A drone's landing leg unscrews for transport. You are designing what it plugs into, fixed under a horizontal aluminium plate 2.5 mm thick, which we can drill to suit.

The leg leans 30° from the vertical, foot outward. Along its axis, the collar on the leg's end stops 62.5 mm short of the plate's underside; take the collar's face as datum. Beyond it the leg has a nose of 24.92 mm diameter and 30 mm length. A slot 4.1 mm wide, running fore and aft, is cut into the nose's end from 23.5 mm on, to keep the skid straight. A hand nut on the leg, threaded M30 x 1.5, reaches 11 mm past the datum and draws the collar home.

In a hard landing the skid pushes up with 137 N, 142 mm outboard of where the axis meets the plate. Quantity: 400 a year.

The socket is a tube with a slanted head. It is turned from 6061 bar with a 25 mm bore for the nose, then its top is milled at 30°.

At the mouth is 12 mm of M30 x 1.5 thread, then a 3 mm relief so that the nut never binds. The relief is the thinnest place, 27.8 mm over a 25 mm bore. Bending there is about 16 N m, which over 730 mm³ makes 22 MPa, even without the nose's help.

The barrel, 31 mm across, widens by a cone to a 43 mm head, to make room for four M3 screws outside the bore. In a landing the head pries about its outer edge, 25 mm from the axis. That leaves 137 × 117 = 16 N m on the screws, or 220 N on each of the inner two, which is easy for an M3.

A 4 mm pin is pressed across the barrel 26 mm from the mouth. The slot straddles it with 0.5 mm to spare at its floor, so the collar seats first.

The model, in OpenSCAD:

```openscad
// Leg socket.

$fn = 96;
eps = 0.01;

M3 = 3;
RELIEF = 3;  // behind the M30 thread
RELIEF_DEPTH = 1.1;
LEAD_IN = 0.5;
SEAM_W = 0.5;
SEAM_DEPTH = 0.3;
PIN_PRESS = 0.02;  // interference in a reamed hole
TUBE_D = 25;
GEAR_Z = 256.5;
SKID_Z = 11;
SPLAY = 30;
LEG_TOP = 217;  // along the leg, from the skid's axis to the collar
LEG_COLLAR = 4;
LEG_NOSE = 30;
KEY_D = 4;
KEY_DEPTH = 6.5;
LEG_THREAD = 30;
SOCKET_THREAD = 12;
SOCKET_BARREL = 31;
SOCKET_CONE = 38;
SOCKET_HEAD = 46;
SOCKET_HEAD_D = 43;
SOCKET_SEAM = 21;
SOCKET_START = LEG_TOP + LEG_COLLAR;
SOCKET_TOP = (GEAR_Z - SKID_Z) / cos(SPLAY) - SOCKET_START;
SOCKET_SCREWS = [for (x = [-4, 10], y = [-16.3, 16.3]) [x, y]];
SOCKET_TAP = 6.5;

KEY_Z = LEG_NOSE - KEY_DEPTH + KEY_D / 2 + LEAD_IN;
SOCKET_LENGTH = ceil(SOCKET_TOP + SOCKET_HEAD_D / 2 * tan(SPLAY));

b = TUBE_D / 2;
r = LEG_THREAD / 2;
root = LEG_THREAD / 2 - RELIEF_DEPTH;

// A fine groove round a turned piece.
module seam(radius, z) {
    rotate_extrude()
        translate([radius - SEAM_DEPTH, z])
            square([2 * SEAM_DEPTH, SEAM_W]);
}

module socket_body() {
    rotate_extrude()
        polygon([
            [b + LEAD_IN, 0],
            [r - 1, 0],
            [r, 1],
            [r, SOCKET_THREAD],
            [root, SOCKET_THREAD],
            [root, SOCKET_THREAD + RELIEF],
            [SOCKET_BARREL / 2, SOCKET_THREAD + RELIEF],
            [SOCKET_BARREL / 2, SOCKET_CONE],
            [SOCKET_HEAD_D / 2, SOCKET_HEAD],
            [SOCKET_HEAD_D / 2, SOCKET_LENGTH],
            [b, SOCKET_LENGTH],
            [b, LEAD_IN]
        ]);
}

difference() {
    socket_body();
    seam(SOCKET_BARREL / 2, SOCKET_SEAM);

    // the splayed face and its screw holes
    translate([0, 0, SOCKET_TOP]) rotate([0, SPLAY, 0]) {
        translate([-SOCKET_HEAD_D, -SOCKET_HEAD_D, 0])
            cube(2 * SOCKET_HEAD_D);
        for (p = SOCKET_SCREWS)
            translate([p[0], p[1], -SOCKET_TAP])
                cylinder(d = M3, h = SOCKET_TAP + eps);
    }

    // the key's cross hole
    translate([0, 0, KEY_Z]) rotate([90, 0, 0])
        cylinder(d = KEY_D - PIN_PRESS, h = SOCKET_HEAD_D, center = true);
}
```
